Design the elbow that turns a motor's power connector from its rear casting toward the shaft end. Datum is the middle of its foot on the casting's flat pad; "ahead" is toward the shaft.

- Pad: 35 mm opening, a gasket out to 41.5 mm, four M3 threads on a 35 mm square.
- Plug: thread 1 3/8-18 UNEF, mouth 52 mm ahead, axis 27 mm up.
- Contact insert: 29.9 mm in diameter, 11 mm long, its back 29 mm ahead, with a keyway 2.7 mm wide at the top. It enters from the mouth and takes the plug's thrust.
- Live solder tails stand 3 mm out behind it, up to 8.6 mm from its axis, and need 3 mm to any metal. Six leads of up to 2.3 mm turn down into the pad.

Another connector starts 27 mm to one side. Height limit: 60 mm. Coolant splashes it. 3,000 a year.

A hollow bend with a flat foot, 3,000 times a year, suits pressure die casting in A380. Cores from the foot and from the mouth meet inside, and outer walls lean by 1°. The thread, its relief and the mouth's lead-in are turned, and the foot is faced.

The foot is 44.5 mm square and 5 mm thick, with scallops in the body above it so that a driver reaches the screws. The body is 43 mm wide and 47 mm high.

The mouth's bore is 30.1 mm and ends in a ledge 1.5 mm wide, on which only the insert's rim rests. Behind it the bore stays 27 mm wide for 5 mm, which keeps the live tails 4.9 mm from the wall beside them. The 22 mm passage starts only after that, 3.2 mm from their ends; next to the tails it would leave 2.4 mm. A cast key at the top lets the insert in one way round.

CAD program (build123d, mm):

```python
"""Power elbow."""

from math import cos, radians, sin, sqrt, tan
from build123d import *

CLEAR = {2.5: 2.7, 3: 3.4, 4: 4.5}
STOCK = 0.5
ELBOW_DRAFT = 1
FOOT_T = 5
POWER = dict(x=256.5, y=-20.5, foot_l=44.5, foot_w=44.5, holes=35, width=43, back=21.5, height=47, bevel=9.5, nose=13.5, scallop_r=4,
             mouth_z=27, mouth=52, collar=24.5, relief=3, thread_d=34.93, pitch=25.4 / 18, bore=30.1, seat=29, passage=22, well=35, gasket=41.5,
             cap_d=40.5, cap_l=23.5, cap_ribbed=10.5, ribs=56)
RELIEF_DEPTH, COLLAR_PROUD = 1, 1
BORE_DRAFT = 0.7
KEY_W = 2.4
KEY_H = 1.2
KEY_BACK = 2
INSERT_LEDGE, TAIL_ROOM = 1.5, 5


def polar(r, angle):
    return r * cos(radians(angle)), r * sin(radians(angle))


def circle_of(pcd, angles):
    return [polar(pcd / 2, a) for a in angles]


def slope(angle):
    return tan(radians(angle))


def outline(points, radius=0, plane=Plane.XY):
    """A closed polygon on a plane, its corners rounded."""
    with BuildSketch(plane) as sketch:
        with BuildLine():
            Polyline(*points, close=True)
        make_face()
        if radius:
            fillet(sketch.vertices(), radius)
    return sketch.sketch


def section(points):
    """The half section (radius, z) of a round piece."""
    return outline(points, plane=Plane.XZ)


def facing_rear(z, places):
    return [Pos(x, y, z) for x, y in places]


UP = (Align.CENTER, Align.CENTER, Align.MIN)
DOWN = (Align.CENTER, Align.CENTER, Align.MAX)
CORNERS = (45, 135, 225, 315)


def foot_holes(elbow):
    return circle_of(elbow["holes"] * sqrt(2), CORNERS)


def mouth_plane(elbow, ahead=0.0):
    """Square to the mouth's axis, so far ahead of the foot's middle; z points out of the mouth, y up."""
    return Plane((-ahead, 0, elbow["mouth_z"]), x_dir=(0, -1, 0), z_dir=(-1, 0, 0))


def foot_outline(elbow):
    with BuildSketch() as sketch:
        RectangleRounded(elbow["foot_l"], elbow["foot_w"], (elbow["foot_w"] - elbow["holes"]) / 2)
    return sketch.sketch


def elbow_front(elbow):
    """All that lies ahead of the elbow's front face, which leans forward by the draft."""
    nose, top = elbow["foot_l"] / 2, 2 * elbow["height"]
    side = outline([(-nose, -STOCK), (-nose - top * slope(ELBOW_DRAFT), top), (-100, top), (-100, -STOCK)], plane=Plane.XZ.offset(-60))
    return Solid.extrude(side.face(), (0, -120, 0))


def elbow_well(elbow):
    """The room that the core leaves, up from the foot."""
    r, top, bevel = elbow["well"] / 2, elbow["height"] - 3, elbow["bevel"] - 4
    wall = r - (top - bevel) * slope(1.6)
    return Solid.revolve(section([(0, -STOCK), (r, -STOCK), (wall, top - bevel), (wall - bevel, top), (0, top)]).face(), 360, Axis.Z)


def elbow_casting(elbow):
    half, back, top, bevel = elbow["width"] / 2, elbow["back"], elbow["height"], elbow["bevel"]
    lean, nose, front = (top - bevel) * slope(ELBOW_DRAFT), elbow["nose"], elbow["foot_l"] / 2
    neck_l, bore_l = elbow["mouth"] + STOCK - front + 1, elbow["mouth"] + STOCK - elbow["seat"]
    with BuildPart() as neck:
        with Locations(mouth_plane(elbow, front - 1)):
            Cone(elbow["thread_d"] / 2 + COLLAR_PROUD, elbow["thread_d"] / 2 + COLLAR_PROUD - neck_l * slope(ELBOW_DRAFT), neck_l, align=UP)
        add(elbow_front(elbow), mode=Mode.INTERSECT)
    with BuildPart() as casting:
        # The faceted body, with a scallop over each screw
        across = [(half + 0.3, 0), (half + 0.3 - lean, top - bevel), (half - bevel, top)]
        extrude(outline([*across, *((-y, z) for y, z in reversed(across))], plane=Plane.YZ), 2 * front, both=True)
        extrude(outline([(-front - 5, 0), (back + 0.3, 0), (back + 0.3 - lean, top - bevel), (back - bevel, top), (-front - 5, top)], plane=Plane.XZ), 2 * half, both=True, mode=Mode.INTERSECT)
        fillet([e for e in casting.edges() if e.center().Z > 1 and e.center().X > -front - 4], 1)
        with BuildSketch(Plane.XY.offset(top + 1)):
            with GridLocations(2 * nose + 39, 2 * nose + 39, 2, 2):
                RectangleRounded(40, 40, elbow["scallop_r"] + 0.7)
        extrude(amount=top + 1, dir=(0, 0, -1), taper=ELBOW_DRAFT, mode=Mode.SUBTRACT)
        with BuildSketch(Plane.XY.offset(-STOCK)):
            add(foot_outline(elbow))
        extrude(amount=FOOT_T + STOCK, taper=2.5)
        add(elbow_front(elbow), mode=Mode.SUBTRACT)
        add(neck.part)
        # Cores: the well, the mouth with its polarising key, the passage between them, the screw holes
        add(elbow_well(elbow), mode=Mode.SUBTRACT)
        with Locations(mouth_plane(elbow, elbow["seat"])):
            Cone(elbow["bore"] / 2, elbow["bore"] / 2 + bore_l * slope(BORE_DRAFT), bore_l, align=UP, mode=Mode.SUBTRACT)
            room, passage_l = elbow["bore"] / 2 - INSERT_LEDGE, elbow["seat"] - 5
            Cone(room - TAIL_ROOM * slope(1.5), room, TAIL_ROOM, align=DOWN, mode=Mode.SUBTRACT)
            Cone(elbow["passage"] / 2 - passage_l * slope(1.5), elbow["passage"] / 2, passage_l, align=DOWN, mode=Mode.SUBTRACT)
        with BuildSketch(mouth_plane(elbow, elbow["seat"])):
            with Locations((0, elbow["bore"] / 2 - KEY_H)):
                Rectangle(KEY_W, KEY_H + 1, align=(Align.CENTER, Align.MIN))
        extrude(amount=bore_l - STOCK - KEY_BACK, taper=BORE_DRAFT)
        with Locations(facing_rear(FOOT_T, foot_holes(elbow))):
            Cone(CLEAR[3] / 2 - 0.05, CLEAR[3] / 2 + 0.25, FOOT_T + STOCK, align=DOWN, mode=Mode.SUBTRACT)
    return casting.part


def mouth_outside(elbow):
    """(radius, distance ahead) from the mouth back to the collar."""
    r, mouth, collar = elbow["thread_d"] / 2, elbow["mouth"], elbow["collar"]
    edge, thread_end = round(0.7 * elbow["pitch"], 1), collar + elbow["relief"]
    return [(r - edge, mouth), (r, mouth - edge), (r, thread_end), (r - RELIEF_DEPTH, thread_end), (r - RELIEF_DEPTH, collar), (r + 2, collar)]


def mouth_lead_in(elbow):
    r = elbow["bore"] / 2 + (elbow["mouth"] - elbow["seat"]) * slope(BORE_DRAFT)
    return [(r + 0.3, elbow["mouth"]), (r - 0.3, elbow["mouth"] - 0.6)]


elbow = POWER

outside, inside, clear = mouth_outside(elbow), mouth_lead_in(elbow), elbow["mouth"] + 2
with BuildPart() as piece:
    add(elbow_casting(elbow))
    chips = section([*inside[::-1], *outside, (outside[-1][0], clear), (inside[-1][0], clear)])
    revolve(mouth_plane(elbow) * chips, Axis((0, 0, elbow["mouth_z"]), (1, 0, 0)), mode=Mode.SUBTRACT)
    split(bisect_by=Plane.XY)

result = piece.part
```
